A chain case hangs between two floating screws. This part closes one side of it and carries that side's screw bearing and geared motor. Measure x up the case from the screw's axis.

- Case rim: 164 mm wide, round at the bottom (radius 82), top at x 549. The sealing face is 14 mm wide, with M5 threads and two 6 mm dowels at x -75 and 542.
- Bearing cartridge at x 0: 95.96 mm spigot, six M8 screws on a 116 mm circle, O-ring in its flange.
- Motor plate, nominally at x 467: slotted, and held by four M8 screws that stand 54 mm each way from x 473. Its 76 mm spigot passes through and must move from 1 mm below to 13 above.
- Jack block at x 381: two M8 screws, 38 mm apart.
- The chain pulls the two shafts together with 6.9 kN.
- One version for all four drives. Half submerged; 48 a year.

The two shafts must keep their places under 6.9 kN, and every joint has to seal, so this is one flat plate of 6061-T6, 10 mm thick. The laser cuts the outline. The 96 mm cartridge seat is bored.

The motor's spigot passes through a slot 76.5 mm wide with 14 mm of travel, and the plate that carries it covers the slot. Everything is symmetrical about the case's centreline, which is why one version fits all four drives.

Two dowels 617 mm apart would fight each other over small errors. The lower one gets a reamed hole, the upper one a slot that points at it. Sixteen M5 screws hold the edge.

Between cartridge and jack nothing is bolted on, so a 280 x 124 mm pocket, 7 deep, takes out weight. It stays clear of the sealing rim. Across it 772 mm2 remains, and the direct stress from the chain is 9 MPa.

CAD program (build123d, mm):

```python
"""Case wall. One piece serves all four drives; its inner face looks toward -z."""

import math
from build123d import *

def sin(degrees):
    return math.sin(math.radians(degrees))


def cos(degrees):
    return math.cos(math.radians(degrees))


def polar(radius, degrees):
    return radius * cos(degrees), radius * sin(degrees)


def circle_of(diameter, count, first=0):
    return [polar(diameter / 2, first + 360 * k / count) for k in range(count)]


def four(x, y):
    return [(i * x, j * y) for i in (-1, 1) for j in (-1, 1)]


CLEAR = {3: 3.4, 4: 4.5, 5: 5.5, 6: 6.6, 8: 9, 10: 11, 12: 13.5, 16: 17.5}  # clearance holes, ISO 273 medium
LEAD_IN = 0.5  # chamfer at the mouth of a seat
CASE_R = 82
CASE_OPEN = 68
CHAIN_PITCH = 19.05
CHAIN_LINKS = 66
WHEEL_TEETH = 19
PINION_TEETH = 15
WHEEL_PITCH_R, PINION_PITCH_R = (CHAIN_PITCH / 2 / sin(180 / teeth) for teeth in (WHEEL_TEETH, PINION_TEETH))


def chain_centres():
    """The distance between the sprockets at which the chain closes, and the lean of its runs."""
    lean = 0
    for _ in range(5):
        wrapped = WHEEL_TEETH * (0.5 + lean / 180) + PINION_TEETH * (0.5 - lean / 180)
        centres = (CHAIN_LINKS - wrapped) * CHAIN_PITCH / 2 / cos(lean)
        lean = math.degrees(math.asin((WHEEL_PITCH_R - PINION_PITCH_R) / centres))
    return round(centres, 2), lean


DROP, CHAIN_LEAN = chain_centres()
CASE_TOP = DROP + 82
WALL_IN = 72
WALL_OUT = 82
SEAM_R = (CASE_R + CASE_OPEN) / 2
WALL_SCREWS = [polar(SEAM_R, a) for a in (125, 162, 198, 235)] + [(x, i * SEAM_R) for x in (*range(20, 441, 105), CASE_TOP - 7) for i in (-1, 1)]
WALL_POCKET, WALL_POCKET_R, WALL_POCKET_X = (280, 124, 7), 20, 220  # in the inner face, between cartridge and jack, for lightness
DOWELS = [(-SEAM_R, 0), (CASE_TOP - 7, 0)]
DOWEL_SEAT = 6.02
DOWEL_DEEP = 6.5
DOWEL_SLOT = (7.6, 6.1)  # the wall takes the upper dowel in a slot that points at the lower one
CARTRIDGE_R = 48
CARTRIDGE_BOLTS = circle_of(116, 6, 30)
SLIDE = (146, 132, 15)
SLIDE_SLOTS = four(54, 54)
TAKE_UP = (-1, 13)
SLIDE_TRAVEL = TAKE_UP[1] - TAKE_UP[0]
SLIDE_MIDDLE = DROP + sum(TAKE_UP) / 2
JACK = (20, 60)
JACK_SCREWS = [(0, -19), (0, 19)]
JACK_X = DROP - SLIDE[0] / 2 - 3 - JACK[0] / 2
BELL_SPIGOT_R = 38


def case_outline(radius, top):
    with BuildSketch() as sketch:
        Circle(radius)
        Rectangle(top, 2 * radius, align=(Align.MIN, Align.CENTER))
    return sketch.sketch


SLIDE_SCREWS = [(SLIDE_MIDDLE + x, y) for x, y in SLIDE_SLOTS]

half, slot = (WALL_OUT - WALL_IN) / 2, 2 * BELL_SPIGOT_R + 0.5
with BuildPart() as wall:
    with BuildSketch():
        add(case_outline(CASE_R, CASE_TOP))
        Circle(CARTRIDGE_R, mode=Mode.SUBTRACT)
        with Locations((SLIDE_MIDDLE, 0)):
            SlotCenterToCenter(SLIDE_TRAVEL, slot, mode=Mode.SUBTRACT)
        for points, diameter in ((WALL_SCREWS, CLEAR[5]), (CARTRIDGE_BOLTS + SLIDE_SCREWS + [(JACK_X + x, y) for x, y in JACK_SCREWS], 8)):
            with Locations(*points):
                Circle(diameter / 2, mode=Mode.SUBTRACT)
    extrude(amount=half, both=True)
    chamfer([edge for edge in wall.edges().filter_by(GeomType.CIRCLE) if round(edge.radius) == CARTRIDGE_R], LEAD_IN)
    with BuildSketch(Plane.XY.offset(-half)):
        with Locations(DOWELS[0]):
            Circle(DOWEL_SEAT / 2)
        with Locations(DOWELS[1]):
            SlotOverall(*DOWEL_SLOT)
    extrude(amount=DOWEL_DEEP, mode=Mode.SUBTRACT)
    with BuildSketch(Plane.XY.offset(-half)):
        with Locations((WALL_POCKET_X, 0)):
            RectangleRounded(*WALL_POCKET[:2], WALL_POCKET_R)
    extrude(amount=WALL_POCKET[2], mode=Mode.SUBTRACT)

result = wall.part
```
